The plate closes the far side of a robot's wrist and carries that side of its bending axis. Datum: this axis on the face that lies on the wrist body; y points to the tool, z outward; mm.
- Body: M5 threads at (±28, 74) and (±28, 94), pin 5 at (32, 84).
- Ball bearing 30 x 42 x 7 at (0, 0), z = 3 to 10, put in from outside. Its shaft's neck is 34 across, and a seal lip, 44 across, runs on the inner face.
- Bearing sleeve 31 across at (0, 70.5), with a collar 37 x 2 on the body.
- Belt cover, flat on z = 11: radius 37 about (0, 0), 27 about (0, 70.5); M4 at (±26, 12), (±23, 52), (0, -29.5). Belt roller: M4 at (13.3, 33.25).
- A 5 mm pin at x = 0, z = 5.5 points along y to 127 and holds a swivel.
- Radial load 350 N; dust; 400 a year.

The sleeve and the pin place the plate, and the plate places the bearing, so the 70.5 mm between the two seats matters most. The plate is milled from 6061 flat bar, with both seats cut in one set-up.

It is 11 mm thick. The bearing seat is 9 mm deep from outside and leaves a 2 mm rim with a 38 mm opening, which clears the 34 mm neck and stays inside the seal lip's track. The load presses on the seat with only 350 / (42 × 7) = 1.2 MPa. On the inner face a recess 38 mm wide and 2 mm deep traps the sleeve's collar against the body.

The outline is a 40 mm radius round the bearing, drawn in to 9 mm radii round the lowest screws. The M5 heads are sunk 6 mm, because the cover overlaps two of them. The swivel's pin is pressed 11 mm into the lower edge, at y = 103.

The model, in CadQuery:

```python
"""Side plate."""

import math
import cadquery as cq

CLEAR = {3: 3.4, 4: 4.5, 5: 5.5, 6: 6.6, 8: 9, 10: 11, 12: 13.5, 16: 18}


def polar(r, degrees, about=(0, 0)):
    return about[0] + r * math.cos(math.radians(degrees)), about[1] + r * math.sin(math.radians(degrees))


def both(*points):
    return [(side * x, y) for side in (1, -1) for x, y in points]


LEAD = 0.6
TIGHT = 0.02
WRIST_SPAN = 70.5


def behind(points):
    """The same points with the sign of y reversed."""
    return [(x, -y) for x, y in points]


PIN_D = 5  # beside each pilot a diamond pin clocks the joint; half of it is pressed in
SIDE_T = 11
J6_SEAT = 103
SIDE_SCREWS = both((28, -74), (28, -94))
BODY_PIN = (32, 84)
SIDE_PLATE = [(0, 0, 40), (28, 94, 9), (-28, 94, 9)]
COVER_SCREWS = both((26, 12), (23, 52)) + [(0, -29.5)]
ROLLER_AT = (13.3, WRIST_SPAN / 2)
ROLLER_THROW = 2
STAY_D = 5


def outline(circles):
    """The face inside those circles and their tangents."""
    (_, _, foot), (x, y, r), _ = circles
    turn = math.degrees(math.atan2(y, x) - math.acos((foot - r) / math.hypot(x, y)))
    low = polar(foot, turn)
    high = polar(r, turn, (x, y))
    middle = polar(r, (turn + 90) / 2, (x, y))
    return (
        cq.Workplane("XY")
        .moveTo(*low)
        .lineTo(*high)
        .threePointArc(middle, (x, y + r))
        .lineTo(-x, y + r)
        .threePointArc((-middle[0], middle[1]), (-high[0], high[1]))
        .lineTo(-low[0], low[1])
        .threePointArc((0, -foot), low)
        .close()
    )


plate = outline(SIDE_PLATE).extrude(SIDE_T)

# bearing seat with its throat, and sleeve seat with its collar
plate = (
    plate.faces(">Z").workplane(origin=(0, 0, SIDE_T))
    .cboreHole(38, 42, 9)
    .faces(">Z").workplane(origin=(0, 0, SIDE_T))
    .pushPoints([(0, WRIST_SPAN)])
    .hole(31)
    .edges(cq.selectors.BoxSelector((-22, -22, SIDE_T - 0.1), (22, 87, SIDE_T + 0.1), boundingbox=True))
    .chamfer(LEAD)
)
plate = plate.cut(cq.Workplane("XY").center(0, WRIST_SPAN).circle(38 / 2).extrude(2))

# bolts, cover screws, pin and roller
plate = (
    plate.faces(">Z").workplane(origin=(0, 0, SIDE_T))
    .pushPoints(behind(SIDE_SCREWS))
    .cboreHole(CLEAR[5], 10, SIDE_T - 5)
    .faces(">Z").workplane(origin=(0, 0, SIDE_T))
    .pushPoints(COVER_SCREWS + [(ROLLER_AT[0], ROLLER_AT[1] - ROLLER_THROW)])
    .hole(4)
    .faces(">Z").workplane(origin=(0, 0, SIDE_T))
    .pushPoints([BODY_PIN])
    .hole(PIN_D + 0.03)
)

# reamed hole for the stay, in the end face
end = cq.Workplane("XZ", origin=(0, J6_SEAT, SIDE_T / 2))
stay = end.circle((STAY_D - TIGHT) / 2).extrude(11).union(end.circle((STAY_D - TIGHT) / 2 - 0.1).extrude(11 + 1))

result = plate.cut(stay)
```
